A robot arm's foot has a servo horn lying in its underside, and something must press that horn upward and keep it there. Heights are from the bench.

The horn's flat lower face is at z 1.9. It is a cross with arms 19.4 mm long on x and 9 mm on y. Below it the foot has a round pocket about the same axis, 32.4 mm wide, open below, with its floor at z 2.0. Three 1.5 mm pilot holes for 2 mm countersunk screws with 4 mm heads start from that floor, 12 mm from the axis at 65°, 115° and 270°.

The horn's own centre screw has a head 3.8 mm wide, between z 0.6 and 2.3. It is driven from below after this piece is in place. The horn tilts with up to 0.11 N m. Nothing may touch the bench. Quantity: 50 a year.

Tilting on the short arms, 18 mm from end to end, the horn pushes with about 110 / 18 = 6 N. A thin plastic disc can hold that, so I print it solid in PLA, on the face that meets the horn, which comes out flat.

The disc is 32 mm wide, 0.2 mm clear of the pocket all round, and covers most of the long arms and all of the short ones. It is 1.8 mm thick. Pressed on the horn at z 1.9, it ends 0.1 mm above the bench.

There is no height for raised heads, so the three 2.2 mm holes have 90° countersinks of 4.2 mm, which sink the heads just below the surface. A 4.2 mm hole in the middle lets the horn's screw head and the screwdriver through. Both rims are broken by 0.3 mm, so the disc enters its pocket easily.

CAD program (FreeCAD, mm):

```python
"""Horn clamp. Here z = 0 is the upper face, which meets the horn 1.9 mm above the bench."""

import math
import FreeCAD as App
import Part
from FreeCAD import Vector

BASE_SINK_D = 4.2
SCREW_CLEAR = 2.2
HEAD_ROOM_D = 4.2
LEAD_IN = 0.3
CLAMP_D = 32
CLAMP_T = 1.8
CLAMP_SCREW_R, CLAMP_SCREW_ANGLES = 12, (270, 65, 115)


def polar(r, degrees):
    return r * math.cos(math.radians(degrees)), r * math.sin(math.radians(degrees))


CLAMP_SCREWS = [polar(CLAMP_SCREW_R, angle) for angle in CLAMP_SCREW_ANGLES]

# the disc carries the cross horn from below and presses its four arms into the base
clamp = Part.makeCylinder(CLAMP_D / 2, CLAMP_T, Vector(0, 0, -CLAMP_T))
clamp = clamp.makeChamfer(LEAD_IN, [e for e in clamp.Edges if isinstance(e.Curve, Part.Circle)])
clamp = clamp.cut(Part.makeCylinder(HEAD_ROOM_D / 2, CLAMP_T + 2, Vector(0, 0, -CLAMP_T - 1)))
for x, y in CLAMP_SCREWS:
    clamp = clamp.cut(Part.makeCylinder(SCREW_CLEAR / 2, CLAMP_T + 2, Vector(x, y, -CLAMP_T - 1)))
    # 90 degree countersink, open at the lower face
    clamp = clamp.cut(Part.makeCone(BASE_SINK_D / 2, 0, BASE_SINK_D / 2, Vector(x, y, -CLAMP_T)))

result = clamp
Part.show(result)
```
